Needed: 160 a year of a small holder for an inductive limit switch in a gait trainer's base. The switch tells the drive that a carriage has run past its normal travel.

The switch is an M8x1 barrel that stands upright, with a 13 mm hexagon resting on the holder and a thin nut below. The steel to fix it to is a flat bar, 30 wide and 8 thick, that runs along the travel. Take the bar's underside as height zero: the hexagon must rest at that height. The switch's axis lies 44 mm to the side of the bar's centre line.

The trip point must be adjustable by 4 mm either way along the travel. A frame tube passes close by, so keep within 20 mm of the switch's middle position in that direction. The holder carries only the switch, but the carriage reverses every second and shakes it.

The switch weighs next to nothing, so stiffness and a simple weld decide the shape. I take a flat tab of 6 mm S235, 70 by 30 mm, laser-cut and welded under the flat bar. It overlaps the bar's full 30 mm width and reaches 40 mm out. With its top against the bar's underside, the switch's hexagon rests at the right height without a spacer.

The barrel stands in a slot 8.4 wide, whose end centres are 8 mm apart along the travel. That gives the 4 mm of adjustment either way, and the nut clamps it. The slot leaves 6.8 mm of steel at its ends and toward the tab's tip.

At 30 mm wide the tab stays 15 mm either side of the middle position, clear of the frame tube. It has no left or right hand, so one piece serves every switch.

The model, in build123d:

```python
"""Switch lug. Reaches out from under the flat bar (the bearer); the origin is the switch's middle position, at the height of the bar's underside."""

from build123d import *

PLATE = 6
BEARER_W = 30
FOOT_RAIL_X = (70, 300)
SENSOR_X = 256
SENSOR_SET = 4


def outline(points, radius=0, mode=Mode.ADD):
    """A polygon in the open sketch, with rounded corners."""
    face = Face(Wire.make_polygon(points))
    add(face.fillet_2d(radius, face.vertices()) if radius else face, mode=mode)


def rectangle(u0, u1, v0, v1, radius=0, mode=Mode.ADD):
    outline([(u0, v0), (u1, v0), (u1, v1), (u0, v1)], radius, mode)


with BuildPart() as lug:
    with BuildSketch():
        rectangle(-11, FOOT_RAIL_X[1] + BEARER_W / 2 - SENSOR_X, -15, 15, 2)
        SlotCenterToCenter(2 * SENSOR_SET, 8.4, rotation=90, mode=Mode.SUBTRACT)
    extrude(amount=-PLATE)

result = lug.part
```
